A dark stripe runs along the white base of a serving robot. This piece is its right rear length, and it lies in a recess of the rear cover. 2,000 a year.

- Recess: 1.4 mm deep; from the cover's front edge at y 0.3 to y 238, and from 153 to 183 mm above the floor; corners of 2 mm.
- The cover's skin is bowed at a radius of about 1,250 mm as far as y 206, then turns round a corner of about 63 mm radius. It leans inward by 2.3 degrees toward the top.
- The cover comes off for service, and the stripe must come with it.
- Nothing may show at its face: no screws, no gaps over 1 mm.
- It is kicked, brushed by chairs and wiped with cleaners.

The last 30 mm wrap round the base's corner, where the skin has turned by some 40 degrees at the end. A strip cut from flat sheet would spring away there, so I mould it to the skin's own curve, in ABS coloured through. Scratches from chairs then stay black, which paint on the white cover would not do.

It is 1.6 mm thick. With 0.05 mm left behind it for a thin transfer tape, its face stands 0.25 mm proud of the skin. Tape needs no holes or clips, and the cover keeps its smooth back.

The outline is 0.4 mm smaller than the recess, so the piece drops in without force and the gap stays below the limit. It ends at the cover's front edge, so the cover slides off with it. The plain section, without ribs, leaves no sink marks.

The model, in CadQuery:

```python
"""Right insert."""

import math
import cadquery as cq

SEAM = 0.3  # half the gap between two shells
PLAN = (155, 196, 70, 9.5, 16)
SHELL_ROWS = ((4, 92), (8.5, 206))
INSERT_END, INSERT_LOW, INSERT_HIGH = 238, 153, 183
INSERT_DEPTH, INSERT_T = 1.4, 1.6
PLAY = 0.4


def sin(degrees):
    return math.sin(math.radians(degrees))


def cos(degrees):
    return math.cos(math.radians(degrees))


def plan(workplane, inset):
    """The outline with bowed sides and ends, set in by inset."""
    x, y, radius, side, end = PLAN
    to_side, to_end = y / sin(side), x / sin(end)
    arcs = []
    for s, turn in ((1, 0), (-1, 180)):
        arcs += [
            (s * (x - to_side * cos(side)), 0, to_side + radius - inset, turn - side, 2 * side),
            (s * x, s * y, radius - inset, turn + side, 90 - side - end),
            (0, s * (y - to_end * cos(end)), to_end + radius - inset, turn + 90 - end, 2 * end),
            (-s * x, s * y, radius - inset, turn + 90 + end, 90 - side - end),
        ]

    def point(arc, part):
        cx, cy, r, start, sweep = arc
        angle = start + part * sweep
        return cx + r * cos(angle), cy + r * sin(angle)

    workplane = workplane.moveTo(*point(arcs[0], 0))
    for arc in arcs:
        workplane = workplane.threePointArc(point(arc, 0.5), point(arc, 1))
    return workplane.close()


def drum(wall, low, high):
    """The solid that lies a wall under the white shells' flank, from the height low to high."""
    (d0, z0), (d1, z1) = SHELL_ROWS
    slope = (d1 - d0) / (z1 - z0)
    inset = d0 - slope * z0 + wall * math.hypot(1, slope)
    bottom = plan(cq.Workplane("XY", origin=(0, 0, low)), inset + slope * low)
    top = plan(cq.Workplane("XY", origin=(0, 0, high)), inset + slope * high)
    return cq.Workplane(obj=cq.Solid.makeLoft([bottom.val(), top.val()], True))


def shell_layer(outer, inner):
    """The layer between two depths under the white shells' flank."""
    low, high = SHELL_ROWS[0][1], SHELL_ROWS[-1][1]
    return drum(outer, low, high).cut(drum(inner, low - 1, high + 1))


# An outline in y and z, drawn out along x
insert_prism = (
    cq.Workplane("XY", origin=(150, SEAM, INSERT_LOW + PLAY))
    .box(150, INSERT_END - PLAY - SEAM, INSERT_HIGH - INSERT_LOW - 2 * PLAY, centered=False)
    .edges("|X and >Y")
    .fillet(2 - PLAY)
)

result = shell_layer(INSERT_DEPTH - INSERT_T - 0.05, INSERT_DEPTH - 0.05).intersect(insert_prism)
```
